Operators keep printed code cards at the back of the machine. Give them a holder there, from which a card can be taken with finger and thumb.

A card is 43 wide, 58 high and 0.8 thick, and up to ten are kept together. The machine's back is a flat steel panel with one M4 thread, which is your datum. A round spacer, 8 mm across and 10 long, sits over the screw against the panel, and the cards stand on it. On the panel, leave free everything more than 36 mm to either side of the thread, more than 20 below it and more than 75 above it.

There is no load beyond the cards and a hand that pulls at them. The machine gets carried about, so the holder should stay close to the panel. We build 150 machines a year with one holder each.

A channel open at the top, with flanges that lie on the panel, needs only one screw. I laser-cut it from 1.5 mm DC01, fold it to a top hat and powder coat it.

Inside it is 44 mm wide, half a millimetre more than the card on each side. It is 10 deep, the same as the spacer, so the screw clamps it without bowing the front; ten cards take 8. The flanges make it 69 mm wide overall and keep it from rocking about the screw.

The cards stand on the spacer, 4 mm above the thread, and end at 62. The pocket runs from 10 below the thread to 66 above it, so they don't stick out.

The front has a notch 25 mm wide and 35 deep, which bares the upper 31 mm of the card for finger and thumb. Its mouth flares to 33 mm.

The part in build123d (millimetres):

```python
"""Rear pocket, drawn where it sits on the machine: x points out of the panel, z up, and the thread's mouth in the panel's face is at (406, -44, 209)."""

from build123d import *

X = Vector(1, 0, 0)
Z = Vector(0, 0, 1)


def at(x, y, z, way=Z):
    """A place whose z axis points along way: the seat of a screw's head, the mouth of a hole."""
    return Plane((x, y, z), z_dir=way).location


def span(size, middle=0):
    return middle - size / 2, middle + size / 2


CLEAR = {3: 3.4, 4: 4.5, 5: 5.5, 6: 6.6, 8: 9}
SHEET = 1.5
DEPTH = 406
POCKET_Y, POCKET_W, POCKET_SPAN, POCKET_D, POCKET_Z = -44, 47, 69, 10, (199, 275)
POCKET_NOTCH, POCKET_SCREW_Z = (25, 35), 209
POCKET_SCREW = [at(DEPTH + POCKET_D + SHEET, POCKET_Y, POCKET_SCREW_Z, X)]
DOWN = (Align.CENTER, Align.CENTER, Align.MAX)
CUT = Mode.SUBTRACT


def drill(places, d, depth, lead_in=0):
    with Locations(*places):
        Cylinder(d / 2, depth, align=DOWN, mode=CUT)
        if lead_in:
            Cone(d / 2, d / 2 + lead_in, lead_in, align=DOWN, mode=CUT)


def folded(points, t=SHEET):
    """The section of folded sheet: one face runs through the points, the metal lies to their left, and the inside radii equal t."""
    points = [Vector(*p) for p in points]
    ways = [(b - a).normalized() for a, b in zip(points, points[1:])]
    lefts = [Z.cross(way) for way in ways]
    other = [p + (a + b) * (t / (1 + a.dot(b))) for p, a, b in zip(points, lefts[:1] + lefts, lefts + lefts[-1:])]
    face = Face(Wire.make_polygon(points + other[::-1]))
    for k in range(1, len(points) - 1):
        outer, inner = (points[k], other[k]) if ways[k - 1].cross(ways[k]).Z > 0 else (other[k], points[k])
        for corner, radius in ((outer, 2 * t), (inner, t)):
            face = face.fillet_2d(radius, [face.vertices().sort_by_distance(corner)[0]])
    return face if face.normal_at().Z > 0 else -face


def fold(plane, points, ends, t=SHEET):
    """Folded sheet whose section lies on the plane, between two offsets along its normal."""
    extrude(plane.offset(min(ends)) * folded(points, t), amount=abs(ends[1] - ends[0]), dir=plane.z_dir)


(a, b), (c, d), out = span(POCKET_SPAN, POCKET_Y), span(POCKET_W - 2 * SHEET, POCKET_Y), DEPTH + POCKET_D
(w, deep), top = POCKET_NOTCH, POCKET_Z[1]
with BuildPart() as pocket:
    fold(Plane.XY, [(DEPTH, b), (DEPTH, d), (out, d), (out, c), (DEPTH, c), (DEPTH, a)], POCKET_Z)
    with BuildSketch(Plane.YZ.offset(out)), Locations((POCKET_Y, top)):
        Polygon((-w / 2, -deep), (w / 2, -deep), (w / 2, -6), (w / 2 + 4, 0), (-w / 2 - 4, 0), (-w / 2, -6), align=None)
    extrude(amount=SHEET, mode=CUT)
    drill(POCKET_SCREW, CLEAR[4], SHEET)

result = pocket.part
```
